This is the middle deck of a wheeled robot's chassis, among steel plates and tubes that it is joined to; a wheel may push up on it with 1.6 kN. We need 50 a year. Measure from its centre, x across, y along, in mm. Brackets stand at x ±331.4 and y ±366.4. Four wheel modules, on (±195, ±262), each have a 52 mm flange there that must lift out upward, send up a 52 mm motor 63 nearer the middle, and take M6 screws (22, ±57) and (76, ±33) inward of it. Scanners at (283, −316) and diagonally opposite face their corners at 45°: M5 screws at (−33, ±30) and (−18, ±19), a 20 mm bush at (−24, 0). Bushes of 10 mm: (±233, ±262), ±(165, −349), ±(314, 165). M4 device screws: (±132, ±55), (±258, ±55), (±93, −80), (±88, 80), (±60, ±326). Cable bundles pass at (0, ±218), 150 x 60.

The neighbours are steel, so I weld this in as one flat S235 plate, 6.35 mm thick. The laser cuts every opening in one go, and nothing needs bending. At 662.5 x 732.5 mm it stops 0.1 mm short of the brackets, close enough to weld.

The flange and the motor each get a 55 mm hole, with 1.5 mm to spare all round. Side by side, the two holes still leave an 8 mm bridge. The M6 screws have 7 mm holes and the scanners' M5 screws 6 mm, which lets both be shifted a little when they are fitted.

The sixteen M4 device screws are tapped straight into the plate: 6.35 mm holds nine turns, so no nuts are needed underneath. Two hatches of 160 x 70 mm, with 12 mm corners, pass the cable bundles and leave room for an edge strip.

The model, in FreeCAD:

```python
"""Main plate."""

import math
import FreeCAD as App
import Part
from FreeCAD import Vector

PLATE_5 = 4.76
PLATE_6 = 6.35
WIDTH = 680
LENGTH = 750
CORNER = 24
BAND_Z = (197, 325)
COVER_WALL = 3
COVER_DRAFT = 1.2  # the walls lean in to leave the forming tool
MAIN_Z = 232
MAIN_TOP = MAIN_Z + PLATE_6
HATCH_Y = 218
HATCH = (160, 70, 12)
LEAD_BUSH, SCANNER_BUSH = 10, 20
SCANNER_AT = (283, -316)
SCANNER_SCREWS, SCANNER_LEAD = [(x, side * y) for x, y in ((-33, 30), (-18, 19)) for side in (-1, 1)], (-24, 0)
DRIVE, DRIVE_AT = (110, 75, 30), [(x, y) for y in (-55, 55) for x in (-195, 195)]
COMPUTER, COMPUTER_AT = (170, 120, 50), (0, -80)
CONVERTER, CONVERTER_AT = (160, 98, 38), (0, 80)
BRANCH_FUSES, BRANCH_FUSES_AT = (104, 36, 40), (0, 326)
BREAKERS, BREAKERS_AT = (104, 36, 44), (0, -326)
EAR = 8
LIGHT, LIGHT_IN = (300, 12, 8), 26
MODULE_X, MODULE_Y = 195, 262
MODULE = 1.5
GEAR_TEETH = 64
PINION_TEETH = 20
PINION_X = MODULE * (GEAR_TEETH + PINION_TEETH) / 2
CASE_SCREWS = [(22, -57), (76, -33), (76, 33), (22, 57)]
STEER_MOTOR_R = 26
SLIP_RING_FLANGE = (26, 3)
READER_LEAD = (-38, 0)
UP = Vector(0, 0, 1)


def place(x, y, angle=0):
    return App.Placement(Vector(x, y, 0), App.Rotation(UP, angle))


LEAN = math.tan(math.radians(COVER_DRAFT))
HALF_TURNS = (place(0, 0), place(0, 0, 180))
MAIN_IN = COVER_WALL + PLATE_5 + (MAIN_TOP - BAND_Z[0]) * LEAN + 0.1
MODULES = [place(sx * MODULE_X, sy * MODULE_Y, 180 * (sx > 0)) for sy in (-1, 1) for sx in (-1, 1)]  # x points to the middle
SCANNERS = [turn * place(*SCANNER_AT, -45) for turn in HALF_TURNS]


def points_at(places, points):
    moved = [at.multVec(Vector(x, y, 0)) for at in places for x, y in points]
    return [(p.x, p.y) for p in moved]


def ears(size, at=(0, 0)):
    """The screws of a bought box: in the middle of its end flanges."""
    return [(at[0] + sx * (size[0] / 2 + EAR), at[1]) for sx in (-1, 1)]


def rounded_box(width, length, radius, z, height, y=0):
    """A box centred on (0, y), with its upright edges rounded."""
    box = Part.makeBox(width, length, height, Vector(-width / 2, y - length / 2, z))
    upright = [e for e in box.Edges if abs(e.BoundBox.ZLength - height) < 1e-3]
    return box.makeFillet(radius, upright)


def drills(points, d):
    return [Part.makeCylinder(d / 2, thickness + 2, Vector(x, y, -1), UP) for x, y in points]


LIGHTS = [turn * at for turn in HALF_TURNS for at in (place(-10, LIGHT_IN - LENGTH / 2), place(WIDTH / 2 - LIGHT_IN, -10, 90))]
LIGHT_LEADS = points_at(LIGHTS, [(LIGHT[0] / 2 + 25, 0)])
DRIVE_SCREWS = [p for at in DRIVE_AT for p in ears(DRIVE, at)]
DEVICE_SCREWS = ears(COMPUTER, COMPUTER_AT) + ears(CONVERTER, CONVERTER_AT) + ears(BRANCH_FUSES, BRANCH_FUSES_AT) + ears(BREAKERS, BREAKERS_AT)

thickness = PLATE_6
plate = rounded_box(WIDTH - 2 * MAIN_IN, LENGTH - 2 * MAIN_IN, CORNER - 6, 0, thickness)

holes = [rounded_box(*HATCH, -1, thickness + 2, y) for y in (-HATCH_Y, HATCH_Y)]
for points, d in (
    (points_at(MODULES, [(0, 0)]), 2 * SLIP_RING_FLANGE[0] + 3),
    (points_at(MODULES, [(PINION_X, 0)]), 2 * STEER_MOTOR_R + 3),
    (points_at(MODULES, CASE_SCREWS), 7),
    (points_at(SCANNERS, SCANNER_SCREWS), 6),
    (points_at(SCANNERS, [SCANNER_LEAD]), SCANNER_BUSH),
    (LIGHT_LEADS + points_at(MODULES, [READER_LEAD]), LEAD_BUSH),
    (DRIVE_SCREWS + DEVICE_SCREWS, 4),  # M4 threads
):
    holes += drills(points, d)

result = plate.cut(holes)
Part.show(result)
```
